- Backbone of a wheelchair's sliding foot carriage, behind the calves. 100 a year.
- Datum: middle of the chair, at the height of the middle side screw; y sideways, z up.
- Sides: two leg rails, 12 mm thick, with inner faces at y ±150, each held by M6 screws at z -60, 0 and 60.
- Rear: four guide blocks, each with two M6 screws from behind, at y ±115 ±24 and z -26 and 70.
- Rear: an actuator lug at y 25, with screws from the front at y 25 ±17, z -164. It pulls with up to 1,800 N along z, 25 mm behind the rear face.
- Front: two glued calf pads cover y ±10 to ±144, down to z -77. A crossbar's lower edge is at z 81.
- Outdoor use; low weight helps, as the legs are lifted with it.

Rails, guide blocks, pads and actuator lug meet at this plate, and the rails are screwed to its edges. That sets the thickness: 12 mm leaves 3 mm of metal on each side of an M6 thread. In 6061-T6 aluminium it is light enough to lift with the legs.

The outline is laser-cut, so the shape costs nothing extra. The main field is 300 × 160 mm; it fills the width between the rails and backs the pads to their lower edge. A tongue runs down to the actuator lug, off centre at y 25, and narrows from 100 to 60 mm.

The lug's pull acts 31 mm behind the plate's middle and bends the tongue: 1,800 × 31 / 1,260 = 44 MPa at the lug's holes, far below yield.

The guide screws are tapped straight into the face, and the side threads are 16 mm deep. The side holes have to be drilled, as the laser cuts only through the face.

CAD program (OpenSCAD, mm):

```openscad
// Calf panel. Its front face is z = 0, x runs along the chair's y and y up the leg. It carries the guide blocks, and its tongue hangs on the foot actuator.

$fn = 96;
eps = 0.01;

SIDES = [-1, 1];  // left, right
PITCH = 1;  // M6
TAP_DRILL = 5;
CLEAR = 6.6;

TAB_REACH = 35;
BAR_T = 12;
LEG_Y = 150;
LEG_YOKE = 581;
LEG_YOKE_H = 30;
LEG_YOKE_UNDER = LEG_YOKE - LEG_YOKE_H / 2;
CALF = 417;
CALF_H = 160;
CALF_SCREWS = [-60, 0, 60];
GUIDE_Y = 115;
GUIDE_ZS = [391, 487];
GUIDE_SCREW_Y = 24;
FOOT_SHUT = 270;
FOOT_ACTUATOR_Y = 25;
FOOT_TOP_EYE = LEG_YOKE_UNDER - TAB_REACH;
FOOT_LOW_EYE = FOOT_TOP_EYE - FOOT_SHUT;
FOOT_LUG_END = -18;
FOOT_LUG_SCREWS = [for (s = SIDES) [s * 17, -8]];

function unit(v) = v / norm(v);

// The arc that rounds corner p by r, between the directions come and go.
function corner_arc(p, r, come, go) =
    let (
        turn = atan2(cross(come, go), come * go),
        centre = p + unit(go - come) * r / cos(turn / 2),
        start = atan2(come.y, come.x) - 90 * sign(turn),
        n = ceil($fn * abs(turn) / 360)
    )
    [for (i = [0 : n]) centre + r * [cos(start + turn * i / n), sin(start + turn * i / n)]];

// A face from corners [x, y, radius].
module rounded(corners) {
    n = len(corners);
    points = [for (c = corners) [c[0], c[1]]];
    polygon([
        for (k = [0 : n - 1])
            each corner_arc(
                points[k], corners[k][2],
                unit(points[k] - points[(k + n - 1) % n]),
                unit(points[(k + 1) % n] - points[k])
            )
    ]);
}

// Through holes in the panel.
module bore(d, points) {
    for (p = points)
        translate([p.x, p.y, -eps])
            cylinder(d = d, h = BAR_T + 2 * eps);
}

// A blind hole along +z; under the thread the tap drill goes two pitches on.
module blind(d, depth) {
    deep = depth + 2 * PITCH;
    translate([0, 0, -eps])
        cylinder(d = d, h = depth + eps);
    rotate_extrude()
        polygon([[0, 0], [TAP_DRILL / 2, 0], [TAP_DRILL / 2, deep], [0, deep + 0.3 * TAP_DRILL]]);
}

GUIDE_SCREWS = [for (s = SIDES, z = GUIDE_ZS, k = SIDES) [s * GUIDE_Y + k * GUIDE_SCREW_Y, z]];  // y, z
FOOT_LUG_HOLES = [for (p = FOOT_LUG_SCREWS) [FOOT_ACTUATOR_Y, FOOT_LOW_EYE] + p];

top = CALF + CALF_H / 2;
foot = CALF - CALF_H / 2;
tip = FOOT_LOW_EYE + FOOT_LUG_END - 4;

translate([0, -CALF, 0])
    difference() {
        linear_extrude(BAR_T)
            rounded([
                [-LEG_Y, top, 2],
                [-LEG_Y, foot, 2],
                [FOOT_ACTUATOR_Y - 50, foot, 20],
                [FOOT_ACTUATOR_Y - 30, tip, 10],
                [FOOT_ACTUATOR_Y + 30, tip, 10],
                [FOOT_ACTUATOR_Y + 50, foot, 20],
                [LEG_Y, foot, 2],
                [LEG_Y, top, 2]
            ]);
        bore(6, GUIDE_SCREWS);  // M6
        bore(CLEAR, FOOT_LUG_HOLES);
        for (s = SIDES, up = CALF_SCREWS)
            translate([s * LEG_Y, CALF + up, BAR_T / 2])
                rotate([0, -s * 90, 0])
                    blind(6, 16);
    }
```
